One person lifts a welding carriage on and off its rail with a gloved hand. With the torch it weighs 13.6 kg, so the handle carries 133 N.

Your part is what the hand closes round. It stands out level from the face of an upright, a 5 mm steel plate with a round end 23 mm wide and a 10.5 mm hole in its centre. The plate's far side is free. Along the hole's axis there are 125 mm before the next piece, which slopes toward the plate further down: 13 mm below the axis it is 115 mm away. Below the axis there are 60 mm of free height. It must not turn or work loose, and spatter will hit it. 300 a year.

Spatter would melt into a plastic grip, so it is turned from 6061 bar and anodised.

It is 98 mm long, enough for a gloved hand. It starts at 23 mm, flush with the upright's round end, and widens to 26 mm over the first 40 mm. A fine groove marks the end of the taper. The free end has a 2 mm radius.

One M10 bolt along the axis holds it. A 17 mm bore from the free end takes the bolt's head down to a seat 37 mm from the upright, so a 55 mm bolt reaches through and the grip loses weight.

With the hand 55 mm out, the foot bends with 133 × 55 = 7,300 N mm. The section there, 23 mm outside and 10.5 mm inside, sees 6.4 MPa. The bolt's tension must keep the joint closed and stop the grip turning. To keep it closed takes 6.4 MPa × 329 mm² = 2,100 N. The bolt is tightened to 25 N m, which gives about 25,000 / (0.2 × 10) = 12,500 N. With a friction of 0.15 at a mean radius of 8.4 mm, the foot then resists 16 N m, and a hand can put about 5 N m on a bar this thick.

CAD program (CadQuery, mm):

```python
"""Grip. Its axis is z, which lies level in use; z = 0 is the upright's face."""

import cadquery as cq

UPRIGHT_W = 23
GRIP_D, GRIP_L, GRIP_TAPER, GRIP_SEAM = 26, 98, 40, 0.6
GRIP_SEAT = 37  # under the bolt's head

grip = (
    cq.Workplane("XZ")
    .polyline([
        (0, 0),
        (UPRIGHT_W / 2, 0),
        (GRIP_D / 2, GRIP_TAPER),
        (GRIP_D / 2, GRIP_L),
        (0, GRIP_L),
    ])
    .close()
    .revolve(360, (0, 0), (0, 1))
    .faces(">Z")
    .edges()
    .fillet(2)
)

seam = (
    cq.Workplane("XY", origin=(0, 0, GRIP_TAPER))
    .circle((GRIP_D + 1) / 2)
    .circle((GRIP_D - GRIP_SEAM) / 2)
    .extrude(GRIP_SEAM)
)
grip = grip.cut(seam)

grip = (
    grip.faces(">Z")
    .workplane(origin=(0, 0, GRIP_L))
    .cboreHole(10.5, 17, GRIP_L - GRIP_SEAT)
)

result = grip
```
